- Job: ties the two sides of a kitchen cabinet together above its door, and holds the door's catch and upper hinge.
- Datum: cabinet's middle (x), worktop's front edge (y, rearward), ground (z).
- The side walls have front stiles whose rear faces lie at y 50, from x ±278.8 outward; the walls' inner faces are at ±302.8.
- Snap-in magnetic catch for 1 mm sheet: opening 36 × 8, centred at x −134, z 511. It pulls with 40 N.
- A hinge plate, 3 mm thick, is joined to the front face at z 518 to 521, from x 226 to 278. The door pulls on it with about 32 N, forward when it stands open.
- A sink bowl hangs behind; keep forward of y 68 and below z 545.
- Wet, cleaned daily. 300 a year.

Both loads can pull the rail forward, across its thin direction. A flat 1 mm strip would have a second moment of only 3 mm⁴. Folded to a channel, 40 high with 15 mm flanges, the same sheet has about 1,390 mm⁴. The catch's 40 N at mid-span then bends it 0.5 mm over the 558 mm between the stiles.

The flanges point to the rear, so the front is flat for catch and hinge. They end at y 65, clear of the sink. At 602 mm long, the rail overlaps each stile by 22 mm, which leaves room for spot welds, and it stays 1.8 mm short of the side walls, so it drops in between them.

It is 304, laser-cut and folded on the brake. The sheet is 1 mm because the catch's barbs are made for that. The catch's opening is cut with the blank, 9 mm below the rail's middle.

CAD program (OpenSCAD, mm):

```openscad
// Front rail. Its front face lies in z = 0, which is the cabinet's y 50, and z points to the rear; y points down from the cabinet's z 520.

$fn = 96;
eps = 0.01;

PANEL_T = 1;
RAIL_Z = 520;
RAIL_H = 40;
RAIL_FLANGE = 15;
CHANNEL_L = 602;
CATCH_X = -134;
CATCH_Z = 511;
CATCH_SLOT = [36, 8];

// A rectangle that stands on y = 0, with its two lower corners rounded.
module round_bottomed(w, h, r) {
    hull() {
        for (x = [r - w / 2, w / 2 - r])
            translate([x, r]) circle(r);
        translate([-w / 2, r]) square([w, h - r]);
    }
}

// Section of a folded sheet; its bends have an inside radius of t.
module channel(w, h, t) {
    difference() {
        round_bottomed(w, h, 2 * t);
        translate([0, t]) round_bottomed(w - 2 * t, h - t + eps, t);
    }
}

module rail() {
    difference() {
        rotate([90, 0, 90])
            linear_extrude(CHANNEL_L, center = true)
                channel(RAIL_H, RAIL_FLANGE, PANEL_T);
        translate([CATCH_X, RAIL_Z - CATCH_Z, -eps])
            linear_extrude(PANEL_T + 2 * eps)
                square(CATCH_SLOT, center = true);
    }
}

rail();
```
